Two jaws, each 1.55 mm thick and 0.5 mm apart, grip the lead of a drawing compass, and this part pulls them together. It passes from behind through 1.7 mm holes in both jaws and takes a finger nut at the front with an M1.6 x 0.35 thread, 3.4 mm tall. The user turns only the nut, with up to 44 N mm, so the part must not turn or fall out when the nut is off; that torque makes a pull of about 140 N, in damp hands, on 200,000 compasses a year.

Nobody can hold the back while turning the nut, so the bolt has to key itself into the rear jaw. Its neck is knurled to 1.79 mm over the jaw's full 1.55 mm and is pressed into the 1.7 mm hole. The front jaw slides freely on the thread.

The thread begins 2 mm from the head, inside the slit, so the nut can close the jaws fully. The bolt is 7 mm long under the head: 3.6 mm of jaws and slit plus 3.4 mm of nut, so it ends flush and does not scratch.

140 N on the thread's 1.27 mm² is about 110 MPa, well within stainless steel 304, which needs no plating. The head is 3.2 mm across and 0.9 mm high.

Heading and thread rolling make it without cutting; it is then passivated.

CAD program (CadQuery, mm):

```python
"""Clamp bolt."""

import cadquery as cq

CLAMP_THREAD = (1.6, 0.35)
SHANK_T = 3.6
SLIT_W = 0.5
BOLT_HOLE = 1.7
BOLT_HEAD = (3.2, 0.9)  # diameter and height, behind the rear jaw
THUMB_T = 2.4
HUB_L = 1
PRESS = 0.09
EDGE = 0.2
JAW_T = (SHANK_T - SLIT_W) / 2
BOLT_L = SHANK_T + HUB_L + THUMB_T


def turned(*profile):
    """Revolves (radius, z) points about z."""
    return cq.Workplane("XZ").polyline(profile).close().revolve(360, (0, 0, 0), (0, 1, 0))


def thread_span(thread, head, neck_d, neck_l, length):
    """Where a screw's thread begins and ends along z."""
    return -length, -neck_l - 1.25 * thread[1]


def screw_profile(thread, head, neck_d, neck_l, length, rolled=True):
    """A headed screw with a neck; its head stands on z = 0."""
    r, h, blank = head[0] / 2, head[1], (thread[0] - 0.65 * thread[1]) / 2
    tip, (_, end) = thread[0] / 2 if rolled else blank, thread_span(thread, head, neck_d, neck_l, length)
    return [(0, -length), (tip - EDGE, -length), (tip, EDGE - length), (tip, end), (blank, end + 0.1),
            (blank, -neck_l), (neck_d / 2, -neck_l), (neck_d / 2, 0), (r, 0), (r, h - 1.5 * EDGE), (r - 1.5 * EDGE, h), (0, h)]


CLAMP_BOLT = (CLAMP_THREAD, BOLT_HEAD, BOLT_HOLE + PRESS, JAW_T, BOLT_L)  # the knurled neck keys it in the rear jaw

result = turned(*screw_profile(*CLAMP_BOLT))
```
